The core of a servo motor's rotor is a stack of these sheets, pressed onto a steel shaft of 18.03 mm, and carries ten flat-backed magnets, 6.8 mm wide and 2.7 mm thick, whose outsides lie on a 28.6 mm circle. It passes on 2.85 N m at the peak and turns at up to 6,000 rpm, while a band round the magnets holds them against flying off. The magnets are bonded on by hand or fixture and need to find their places evenly round the shaft; 880,000 sheets are needed a year.

The magnets' size fixes the flats: 14.3 − 2.7 = 11.6 mm from the axis, so 23.2 mm across. What is left to settle is how the magnets find their places and how the core grips the shaft.

Between each two flats stands a nib, 0.6 mm wide and 0.5 mm high. It leaves 6.9 mm for a 6.8 mm magnet, so each one drops in with about 0.05 mm a side. The nibs are low, to lead little flux from magnet to magnet.

The bore is 18 mm, a press of 0.03 mm. With 2.6 mm of iron at the thinnest, that gives about 70 MPa on the shaft and 275 MPa round the bore, below the sheet's yield, and far more grip than 2.85 N m asks.

M270-35A of 0.35 mm is stamped in a progressive die, from strip whose varnish bonds the sheets into one stack before pressing.

CAD program (OpenSCAD, mm):

```openscad
// Rotor lamination.

$fn = 96;

SHEET_T = 0.35;
POLES = 10;
CORE_FLATS = 23.2;
CORE_BORE = 18;
NIB_W = 0.6;
NIB_H = 0.5;
NIB_R = 0.2;

// Ten flats for the magnets, with a nib between each two.
module rotor_outline() {
    a = CORE_FLATS / 2;
    half = 180 / POLES;
    root = (a - NIB_W / 2 * sin(half)) / cos(half);
    nib_start = a - 1;  // well inside the core

    rotate(half)
        circle(r = a / cos(half), $fn = POLES);

    for (k = [0 : POLES - 1])
        rotate((k + 0.5) * 360 / POLES)
            offset(r = NIB_R) offset(delta = -NIB_R)
                translate([nib_start, -NIB_W / 2])
                    square([root + NIB_H - nib_start, NIB_W]);
}

linear_extrude(SHEET_T)
    difference() {
        rotor_outline();
        circle(d = CORE_BORE);
    }
```
